This is the base of a welded column that carries an overhung work holder. It sits on a 12.7 mm table plate and is bolted from below, since the column shuts in one of the four bolts.

Datum: the column's outer face, measured inward, and the spindle's line, with minus to the rear. Two cheeks, each 19 mm thick, are welded on top, at 0 to 19 and 106 to 125 mm inward; both run from −187 to +118 mm. The table has 11 mm holes for M10 bolts at 63 and 149 mm inward, each at −172 and +70 mm. A toothed rack of 35 × 40 mm, centred 55 mm inward at −92 mm, dips through to 29 mm below the table's top. The table's opening for it is 48 × 54 mm.

The holder tips the column inward with up to 370 N m. Nothing may stand out past the outer face. 48 a year.

Nobody can hold a nut inside the column, so the foot itself is tapped M10. At 12.7 mm thick it gives more than one diameter of thread, and an M10 × 25 bolt from below ends about flush with its top.

Tipping turns the column about the foot's inner edge, so I carry the plate 42 mm past the inner cheek, to 167 mm. The two bolts at 63 mm then have a lever of 104 mm and take 370 / (2 × 0.104) = 1.8 kN each, little for M10. On the outside the plate ends flush with the cheek. Front and rear it runs 10 and 11 mm past the cheeks, as a ledge for the weld.

The opening for the rack matches the table's, 48 × 54 mm, which leaves at least 6.5 mm round it. The piece is laser-cut mild steel; its threads are drilled and tapped in a jig before welding, and it is painted with the column.

The part in FreeCAD (millimetres):

```python
"""Column foot. x runs outward, and the column's outer face lies at x = 935; y = 0 is the spindle's line, and z = 0 the table's top."""

import FreeCAD as App
import Part
from FreeCAD import Vector

PLATE = 12.7
COLUMN_X = (810, 935)
COLUMN_Y = (-152, 118)
COLUMN_TOE = -195
COLUMN_BOLTS = [(x, y) for x in (786, 872) for y in (-172, 70)]  # from below
RACK_X = 880
RACK_MODULE = 3
PINION_TEETH = 50
RACK_D = 40
PINION_R = RACK_MODULE * PINION_TEETH / 2
RACK_BACK = RACK_MODULE - PINION_R - RACK_D


def pad(x, y, w, h, r, height):
    """A rectangle with round corners, standing on a face."""
    box = Part.makeBox(w, h, height, Vector(x - w / 2, y - h / 2, 0))
    return box.makeFillet(r, [e for e in box.Edges if e.BoundBox.ZLength > height / 2])


def holes(spots, d, depth):
    return [Part.makeCylinder(d / 2, depth, Vector(x, y, 0)) for x, y in spots]


RACK_SLOT = (RACK_X, RACK_BACK + RACK_D / 2, 48, 54)


def slotted(x0, x1, y0, y1, *patterns):
    plate = pad((x0 + x1) / 2, (y0 + y1) / 2, x1 - x0, y1 - y0, 6, PLATE)
    plate = plate.cut(pad(*RACK_SLOT, 7, PLATE))  # the rack dips through
    for spots, d in patterns:
        plate = plate.cut(holes(spots, d, PLATE))
    return plate


result = slotted(768, COLUMN_X[1], COLUMN_TOE - 3, COLUMN_Y[1] + 10, (COLUMN_BOLTS, 10))
Part.show(result)
```
